Datum: midway between two valve cylinders, on the body's end face; x across, y up, mm.
- Job: closes both cylinders, leads pilot air, and carries the valve electrics. 1,200 a year.
- Cylinders: 14 bore at x ±14, at 0.6 MPa. Each has a 9 mm spring that needs 4.5 of depth beyond the face. Pilot air must get behind a piston lying on the face.
- Body: M4 threads at (±23, ±9.5); 4 mm dowels at (7, 12), (-9, -12), 8 proud; air port at (0, 0), vacuum port at (0, -10), both 3 mm.
- Two pilot valves: supply x ±2.3, outlet x ±12; M2 screws (±7.4, ±3); code pins 1.2 × 1 at (±4.6, -3).
- Vacuum switch: M5 at (0, -10). Board standoffs: M3 at (15.5, 12), (-15.5, -12).
- Socket bracket on top, y 16: M4 at x -14 and -5.5, 4.9 from the face. The socket's wires come down at the upper left corner.

Holes enter from front, back and top, so I mill the block from 6061 flat bar, 57 × 32 × 8.5 mm, and anodise it.

The back seals with O-rings in face grooves 1.15 mm deep: one round each cylinder, one round each port. Air inside an 18.9 mm groove pushes with 168 N. With the port ring and both springs the total is about 440 N, or 110 N for each M4 screw.

Spring seats are 9.4 mm wide and 4.5 mm deep, which leaves 4 mm of metal. A slot from each seat out to its ring groove lets pilot air spread behind a piston that lies flat on the block.

One 4 mm blind hole takes supply air, and two 1.5 mm holes from the front meet it, so both pilots share one port. Their outlets open into the spring seats. Small blind holes take the code pins.

The dowels guide the block before it compresses the springs. The screw heads are sunk, and the upper left counterbore opens to the corner for the socket's wires.

CAD program (OpenSCAD, mm):

```openscad
// Valve block. Closes both cylinders at z = 0, and carries pilots, vacuum switch and board on its other face.

$fn = 96;
eps = 0.01;

PITCH = [[2, 0.4], [4, 0.7], [5, 0.8]];
CLEAR = 4.5;  // M4
COUNTERBORE = [7.5, 4.2];  // M4: diameter, depth
DRILL_POINT = 140;
DOWEL_D = 4;  // ISO 2338 m6
DOWEL_FIT = 0.02;
CORD = 1.5;
// the O-rings are squeezed by 23%, and the groove's rim grips them
FACE_GROOVE = 2.4;
FACE_GLAND = 1.15;
FACE_GRIP = 0.1;
CYLINDER_RING = 16;
PORT_RING = 4;
HOUSING_L = 220;
VALVE_CAP_L = 37;
BODY_Y0 = VALVE_CAP_L - HOUSING_L / 2;
SPIGOT_L = 1.5;
VALVE_FACE = BODY_Y0 - SPIGOT_L;
SOCKET_AT = [-26, -85];
HOLDER_SCREWS = [[12, 5.6], [20.5, 5.6]];
VALVE_X = 14;
CHANNEL_D = 3;
BLOCK_W = 57;
BLOCK_H = 32;
BLOCK_T = 8.5;
BLOCK_R = 3.5;
BLOCK_SCREWS = [for (sx = [-1, 1], sy = [-1, 1]) [sx * 23, sy * 9.5]];
BLOCK_DOWELS = [[7, 12], [-9, -12]];
STANDOFFS = [[15.5, 12], [-15.5, -12]];
STANDOFF_D = 3;
SWITCH_Y = -10;
PILOT_FEED_X = 2.3;
PILOT_OUT_X = 12;
PILOT_SCREW_X = 7.4;
PILOT_SCREW_Y = 3;
PILOT_PORT = 1.5;
CODE_X = 4.6;
CODE_Y = -3;
PILOT_SCREWS = [for (sx = [-1, 1], sy = [-1, 1]) [sx * PILOT_SCREW_X, sy * PILOT_SCREW_Y]];
FEED_D = 4;
FEED_DEEP = 5;
FEED_PORT_DEEP = 6;
CODE_DEEP = 1.5;
SPRING_ROOM = 9.4;
SPRING_SEAT = 4.5;

SPRING_SEATS = [[-VALVE_X, 0], [VALVE_X, 0]];
RING_PORTS = [[0, 0], [0, SWITCH_Y]];
CODE_HOLES = [[-CODE_X, CODE_Y], [CODE_X, CODE_Y]];
PILOT_FEEDS = [[-PILOT_FEED_X, 0], [PILOT_FEED_X, 0]];
PILOT_OUTLETS = [[-PILOT_OUT_X, 0], [PILOT_OUT_X, 0]];
CYLINDER_GROOVE = CYLINDER_RING + 2 * CORD - FACE_GRIP;
PORT_GROOVE = PORT_RING + 2 * CORD - FACE_GRIP;
VENT = [SPRING_ROOM / 2 - FACE_GROOVE / 2, (CYLINDER_GROOVE - FACE_GROOVE) / 2];  // from, to, in y
PILOT_THREAD = 4.6;
HOLDER_THREAD = 7.5;
SWITCH_THREAD = 4.7;
HOLDER_HOLES = [for (p = HOLDER_SCREWS) [SOCKET_AT[0] + p[0], VALVE_FACE - SOCKET_AT[1] - p[1]]];  // x, z in the block's top

function tap_drill(d) = d - lookup(d, PITCH);
function tap_hole_depth(d, depth) = depth + 2 * lookup(d, PITCH);

// Places on a face that looks along +z, here the front.
module on_top(z, points) {
    for (p = points) translate([p[0], p[1], z]) children();
}

// Places on a face that looks along -z, here the back.
module from_below(z, points) {
    for (p = points) translate([p[0], p[1], z]) rotate([180, 0, 0]) children();
}

// Places (x, z) on a face that looks along y.
module on_end(y, way, points) {
    for (p = points) translate([p[0], y, p[1]]) rotate([-90 * way, 0, 0]) children();
}

module bore(d, depth) {
    translate([0, 0, -depth]) cylinder(d = d, h = depth + eps);
}

module drilled(d, depth) {
    point = d / 2 / tan(DRILL_POINT / 2);
    rotate_extrude()
        polygon([[0, eps], [d / 2, eps], [d / 2, -depth], [0, -depth - point]]);
}

module tapped(d, depth) {
    bore(d, depth);
    drilled(tap_drill(d), tap_hole_depth(d, depth));
}

module through(d) {
    bore(d, BLOCK_T + eps);
}

module block_outline() {
    offset(r = BLOCK_R)
        square([BLOCK_W - 2 * BLOCK_R, BLOCK_H - 2 * BLOCK_R], center = true);
}

// The counterbore under the socket is opened to the block's corner, for the socket's wires.
module lead_room() {
    reach = BLOCK_H / 2 - COUNTERBORE[0];
    on_top(BLOCK_T, [BLOCK_SCREWS[1]])
        hull()
            for (x = [-reach, 0], y = [0, reach])
                translate([x, y, 0]) bore(COUNTERBORE[0], COUNTERBORE[1]);
}

module back_grooves() {
    for (p = SPRING_SEATS) translate(p) {
        difference() {
            circle(d = CYLINDER_GROOVE);
            circle(r = CYLINDER_GROOVE / 2 - FACE_GROOVE);
        }
        hull()
            for (y = VENT) translate([0, y]) circle(d = FACE_GROOVE);
    }
    for (p = RING_PORTS) translate(p) circle(d = PORT_GROOVE);
}

difference() {
    linear_extrude(BLOCK_T) block_outline();

    // Back: an O-ring round each cylinder and each port, and a vent by which pilot air gets behind a piston that lies on the block
    translate([0, 0, -eps]) linear_extrude(FACE_GLAND + eps) back_grooves();
    from_below(0, SPRING_SEATS) bore(SPRING_ROOM, SPRING_SEAT);
    from_below(0, [[0, 0]]) drilled(FEED_D, FEED_DEEP);
    from_below(0, BLOCK_DOWELS) through(DOWEL_D + DOWEL_FIT);

    // Front: the pilots' ports, code holes and screws, the switch, the standoffs and the block's own screws
    on_top(BLOCK_T, PILOT_FEEDS) drilled(PILOT_PORT, FEED_PORT_DEEP);
    on_top(BLOCK_T, PILOT_OUTLETS) through(PILOT_PORT);
    on_top(BLOCK_T, CODE_HOLES) drilled(PILOT_PORT, CODE_DEEP);
    on_top(BLOCK_T, PILOT_SCREWS) tapped(2, PILOT_THREAD);
    on_top(BLOCK_T, BLOCK_SCREWS) {
        through(CLEAR);
        bore(COUNTERBORE[0], COUNTERBORE[1]);
    }
    lead_room();
    on_top(BLOCK_T, STANDOFFS) through(STANDOFF_D);
    on_top(BLOCK_T, [[0, SWITCH_Y]]) {
        tapped(5, SWITCH_THREAD);
        through(CHANNEL_D);
    }
    on_end(BLOCK_H / 2, 1, HOLDER_HOLES) tapped(4, HOLDER_THREAD);
}
```
